Please design the fixed half of an outrunner motor for a racing drone: it carries the wound stator and both bearings. Heights count from its underside.

The stator has an 11 mm bore and a 22 mm outside and lies from 5.3 to 11.3 mm; its windings hang down to 3.7 mm. The rotor's rim, 27.9 mm across, turns above 4.5 mm. Two 4 × 9 × 4 mm bearings carry the shaft: the upper one's top is at 11.3 mm, the lower one's foot at −0.8 mm. Below is a flat plate with an 11 mm register, 1.2 mm deep, and four M3 screws on the diagonals, two at 8 mm and two at 9.5 mm radius, reaching up 3.2 mm. Three leads go down together in a 4.2 mm sleeve at 8.7 mm radius. Lift is 12 N; a tumble puts 100 N sideways at 17.7 mm. The windings need air. Wet grass, dust. 1,200 a year.

What matters most is that stator and bearings share one axis, because the rotor runs close round the stator. I turn the boss and both bearing seats in one holding, in 6061, then mill the rest and anodise it with the bearing seats masked: a coat 0.01 mm thick would narrow them by about 0.01 mm and double their press.

The boss is 10.96 mm for the 11 mm stator, which leaves room for glue, and a 12 mm step sets the stator's height. The bearing seats are 8.99 mm, a light press, and each bearing stops on a 7.8 mm bore between them. At the step, 100 N × 14.5 mm gives at most 13 MPa.

The flange is 27.5 mm across and 3.2 mm thick, so the M3 screws have their full reach of thread and the rotor clears it by 1.3 mm. A 10.95 mm pilot centres it in the plate.

Four 6.35 mm vents open up to the windings. Recesses 1.8 mm high in the underside let air reach them from the side, and any vent takes the leads.

The part in build123d (millimetres):

```python
"""Motor base."""

import math
from build123d import *

BASE_D, BASE_T, PILOT_D, PILOT_H, STEP_D, BOSS_OD = 27.5, 3.2, 10.95, 0.8, 12, 10.96
MOTOR_HOLES = [(r * math.cos(math.radians(a)), r * math.sin(math.radians(a))) for r, a in ((8, 45), (9.5, 135), (8, 225), (9.5, 315))]  # M3 cross, 16 and 19
VENT_D, VENT_R, RELIEF_D, RELIEF_R, RELIEF_H = 6.35, 9.4, 11.2, 12, 1.8
BEARING_W = 4
BEARING_SEAT_D = 8.99
SHOULDER_D = 7.8
STATOR_H = 6
STATOR_Z = 5.3
BOSS_TOP = STATOR_Z + STATOR_H
LEAD_IN = 0.3
FOOT = (Align.CENTER, Align.CENTER, Align.MIN)


def turned(points):
    """The half section of a round piece, from (radius, height) points."""
    with BuildSketch(Plane.XZ) as section:
        Polygon(*points, align=None)
    return section.sketch


bore, c = BEARING_SEAT_D / 2, LEAD_IN
with BuildPart() as base:
    add(turned([(bore + c, -PILOT_H), (PILOT_D / 2 - c, -PILOT_H), (PILOT_D / 2, c - PILOT_H), (PILOT_D / 2, 0), (BASE_D / 2, 0), (BASE_D / 2, BASE_T - c),
                (BASE_D / 2 - c, BASE_T), (STEP_D / 2, BASE_T), (STEP_D / 2, STATOR_Z), (BOSS_OD / 2, STATOR_Z), (BOSS_OD / 2, BOSS_TOP - c), (BOSS_OD / 2 - c, BOSS_TOP),
                (bore + c, BOSS_TOP), (bore, BOSS_TOP - c), (bore, BOSS_TOP - BEARING_W), (SHOULDER_D / 2, BOSS_TOP - BEARING_W),
                (SHOULDER_D / 2, BEARING_W - PILOT_H), (bore, BEARING_W - PILOT_H), (bore, c - PILOT_H)]))
    revolve(axis=Axis.Z)
    # Four vents, open to the side below the rim
    with PolarLocations(VENT_R, 4):
        Cylinder(VENT_D / 2, BASE_T, align=FOOT, mode=Mode.SUBTRACT)
    with BuildSketch(), PolarLocations(RELIEF_R + 5, 4):
        SlotCenterToCenter(10, RELIEF_D)
    extrude(amount=RELIEF_H, mode=Mode.SUBTRACT)
    with Locations(*MOTOR_HOLES):
        Cylinder(1.5, BASE_T, align=FOOT, mode=Mode.SUBTRACT)  # M3

result = base.part
```
